Under a split clamp for the end of a cable sheath lies this half, between a 3 mm metal plate, 42 by 44 mm, and a matching cap. From the plate's screw pattern as datum, six M3 screws pass through at x = −13, 0 and 13 mm and y = ±12 mm. The clamp holds a metal guide that lies in the split face along x = 6.5 mm, with its throat at y = −20 mm. The guide is 7 mm thick and 20 mm long, with a neck of 5 mm from 2 to 6 mm above the throat; its flared mouth hangs below. A 5 mm sheath enters from above and pushes the guide down with 100 N. Five are needed a year.

The push has to be stopped by shape, since clamping friction on a smooth guide can't be trusted. Half a collar, 3.6 mm long, stands in the guide's neck. With the cap's half it bears on about 16 mm², so 100 N gives 6.4 MPa, modest for nylon.

The base is sintered in PA12, because a stepped half-round bed with a collar in it prints in one go. It is 36 by 40 by 5 mm with 4 mm corners. The bed is 0.2 mm larger in radius than the guide, which covers the process's scatter and lets the guide turn with its sheath. That leaves a floor of 1.3 mm, which the metal plate backs. The guide runs midway between two columns of 3.4 mm screw holes, with 1.1 mm of wall on each side. Its throat lies at the lower edge, so the flared mouth hangs free.

The part in build123d (millimetres):

```python
"""Hip base."""

import math
from build123d import *

SHEATH_D = 5
HIP_BLOCK, HIP_SCREW_X, HIP_SCREW_Y, HIP_WIRE_X = (36, 40, 5), 13, 12, 6.5  # each half
THIGH_BLOCK = (46, 30, 8)
PRINT_PLAY = 0.2
GUIDE_D = 7
GUIDE_L = 20
GUIDE_NECK_D = 5
GUIDE_NECK = (2, 6)
THROAT_D = 4
BELL_R = 12
BELL_ANGLE = 65
BELL_SUNK = 9.5  # how deep the bell lies in a block of THIGH_BLOCK's size; adds nothing here
RIM_R = (GUIDE_D - THROAT_D) / 4
sind = lambda a: math.sin(math.radians(a))
cosd = lambda a: math.cos(math.radians(a))
Y = Vector(0, 1, 0)


def hip_screws():
    return [(x, y) for x in (-HIP_SCREW_X, 0, HIP_SCREW_X) for y in (-HIP_SCREW_Y, HIP_SCREW_Y)]


def bell(angle, deep=0):
    """A point (radius, z) of a wire guide's bell mouth, or so deep in its wall. The throat lies at z = 0."""
    return THROAT_D / 2 + BELL_R - (BELL_R - deep) * cosd(angle), (deep - BELL_R) * sind(angle)


RIM_AT = bell(BELL_ANGLE, RIM_R)
MOUTH_D, MOUTH_L = 2 * (RIM_AT[0] + RIM_R), RIM_R - RIM_AT[1]


def guide_place(block, x, z):
    """Where a guide lies: on a split face at that z, with its mouth at the block's lower end."""
    return Plane((x, BELL_SUNK * (block == THIGH_BLOCK) - block[1] / 2, z), z_dir=Y).location


def guide_seat(place, behind=1):
    """The room of a guide and its sheath; a collar stands in the neck."""
    body, neck, mouth, sheath = (d / 2 + PRINT_PLAY for d in (GUIDE_D, GUIDE_NECK_D, MOUTH_D, SHEATH_D))
    z0, z1, top = GUIDE_NECK[0] + PRINT_PLAY, GUIDE_NECK[1] - PRINT_PLAY, GUIDE_L + behind
    flare = [bell(angle, 2 * RIM_R + PRINT_PLAY) for angle in (BELL_ANGLE + 5, BELL_ANGLE / 2, 0)]
    with BuildPart() as part:
        with BuildSketch(Plane.XZ):
            with BuildLine():
                ThreePointArc(*flare)
                Polyline(flare[-1], (body, z0), (neck, z0), (neck, z1), (body, z1), (body, top), (sheath, top), (sheath, 3 * GUIDE_L), (0, 3 * GUIDE_L),
                         (0, -2 * MOUTH_L), (mouth + RIM_R, -2 * MOUTH_L), flare[0])
            make_face()
        revolve(axis=Axis.Z)
    return place * part.part


size = HIP_BLOCK
screws = hip_screws()
guide = guide_place(HIP_BLOCK, HIP_WIRE_X, HIP_BLOCK[2])

with BuildPart() as part:
    with BuildSketch():
        RectangleRounded(*size[:2], 4)
    extrude(amount=size[2])
    if guide.position.Z == 0:
        chamfer(part.edges().group_by(Axis.Z)[-1], 1)
    with Locations(screws):
        Hole(1.7)
    add(guide_seat(guide), mode=Mode.SUBTRACT)

result = part.part
```
